The hub of a crop-spraying drone carries its circuit board, flight controller and receivers, and needs a cover against sun and spray. Heights are from the plane of the arms' axes.
- Six arm tubes, 25 mm in diameter, leave the hub every 60° at height 0. The cover must lift off with the arms in place.
- It closes over a plate 338 mm across its flats and 384 mm across its lobes, which lie at the arms. The plate's top face is at −17.
- Six mounting blocks midway between the arms hold it: they are bonded inside its skirt and lift off with it, and each takes a screw that comes up through the plate. Their pads are 24 mm wide, face outward 171 mm from the centre and lean inward 3°.
- Tallest contents: a module at 32.5, 142 mm to the left, and a satellite receiver at 30.5, 108 mm to the rear, which must receive through the cover.
- 200 are needed a year.

A metal cover would blind the satellite receiver, so this is plastic. ASA stands sunlight, and white keeps the electronics cooler. At 200 a year one forming tool is enough. Top and skirt have about 1.7 times the area within the rim, so the sheet starts at 2.5 mm and draws down to a mean wall of 1.5 mm.

The skirt leans in 3°, which releases it from the tool and matches the block pads. Outer edges have a 4 mm radius so that the sheet doesn't thin sharply there. The main deck is at 40 mm, which leaves 6 mm over the tallest module. Raised facets stand on it; their shape is styling, but the creases also stiffen the thin top.

At each arm a notch 28 mm wide is routed, open at the bottom, so the cover lifts straight off. It clears the tube by 1.5 mm. The rim ends at −18, 1 mm below the plate's top face, so water drips off outside the plate. Over the lobes the cover measures 392 mm.

The part in build123d (millimetres):

```python
"""Canopy."""

import functools
import math
from build123d import *

def sin(a): return math.sin(math.radians(a))


def cos(a): return math.cos(math.radians(a))


BEARINGS = range(0, 360, 60)
BETWEEN = range(30, 360, 60)
CANOPY_FLAT, CANOPY_LOBE, LOBE_W, LOBE_FLANK = 173, 196, 44, 55
CANOPY_RIM, CANOPY_DECK, CANOPY_CROWN, CROWN_SLOPE, CANOPY_DRAFT = -18, 40, 55, 3.5, 3
CANOPY_BEVEL, BEVEL_LEAN = 16, 55
WING_ROOT, WING_INNER, WING_REAR = (40, -24), (10, 50), (30, 40)  # corner; then skew and lean of each flank
STAR_TIP, STAR_HALF, STAR_TOP, STAR_BROW = -8, 20, (-26, 47), (-156, 52)
CANOPY_WALL, CANOPY_R, NOTCH_D = 1.5, 4, 28
CUT = Mode.SUBTRACT


def slope(point, bearing, lean):
    """A facet through the point; its outward normal has that bearing, and leans up."""
    return Plane(origin=point, z_dir=(cos(bearing) * cos(lean), sin(bearing) * cos(lean), sin(lean)))


def turned(place, plane):
    return Plane(place * plane.location)


def faceted(planes, inset):
    with BuildPart() as p:
        Box(1200, 1200, 1200)
        for plane in planes:
            split(bisect_by=plane.offset(-inset), keep=Keep.BOTTOM)
    return p.part


@functools.cache
def canopy_core():
    """The facets, set in by the edge radius."""
    floor = slope((0, 0, CANOPY_RIM - 20), 0, -90)
    crown = slope((0, 0, CANOPY_CROWN), 90, 90 - CROWN_SLOPE)
    sides = [turned(Rot(0, 0, a), slope((CANOPY_FLAT, 0, CANOPY_RIM), 0, CANOPY_DRAFT)) for a in BETWEEN]
    bevels = [turned(Pos(0, 0, CANOPY_CROWN) * Rot(-CROWN_SLOPE, 0, 0) * Rot(0, 0, a), slope((CANOPY_FLAT - CANOPY_BEVEL, 0, 0), 0, BEVEL_LEAN)) for a in BETWEEN if a % 90]
    lobe = [slope((CANOPY_LOBE, 0, CANOPY_RIM), 0, CANOPY_DRAFT), slope((CANOPY_LOBE - 51, 0, 0), 180, 0)]
    for s in (1, -1):
        lobe += [slope((CANOPY_LOBE, s * LOBE_W / 2, CANOPY_RIM), s * LOBE_FLANK, CANOPY_DRAFT), slope((0, s * 50, 0), s * 90, 0)]
    star = [floor, sides[4], slope((0, *STAR_TOP), 90, 88), slope((0, *STAR_BROW), -90, 70), slope((0, 0, CANOPY_DECK - 10), 0, -90),
            *[slope((0, STAR_TIP, CANOPY_DECK), 90 - s * (90 - STAR_HALF), 45) for s in (1, -1)]]
    with BuildPart() as blank:
        add(faceted([floor, crown, *sides, *bevels], CANOPY_R))
        for a in BEARINGS:
            add(faceted([floor, crown, *[turned(Rot(0, 0, a), f) for f in lobe]], CANOPY_R))
    with BuildPart() as p:
        add(blank.part & faceted([slope((0, 0, CANOPY_DECK), 0, 90)], CANOPY_R))
        for s in (1, -1):
            root = (s * WING_ROOT[0], WING_ROOT[1], CANOPY_DECK)
            add(blank.part & faceted([slope(root, 90 + s * (90 + WING_INNER[0]), WING_INNER[1]), slope(root, -90 - s * WING_REAR[0], WING_REAR[1])], CANOPY_R))
        add(faceted(star, CANOPY_R))
    return p.part


def canopy_skin(inset):
    with BuildPart() as p:
        add(canopy_core())
        offset(amount=CANOPY_R - inset, kind=Kind.ARC)
    return p.part


with BuildPart() as p:
    add(canopy_skin(0))
    add(canopy_skin(CANOPY_WALL), mode=CUT)
    split(bisect_by=Plane.XY.offset(CANOPY_RIM))
    for a in BEARINGS:
        with BuildSketch(turned(Rot(0, 0, a), Plane.YZ.offset(CANOPY_LOBE - 10))):
            SlotCenterPoint((0, -20), (0, 0), NOTCH_D)
        extrude(amount=20, mode=CUT)

result = p.part
```
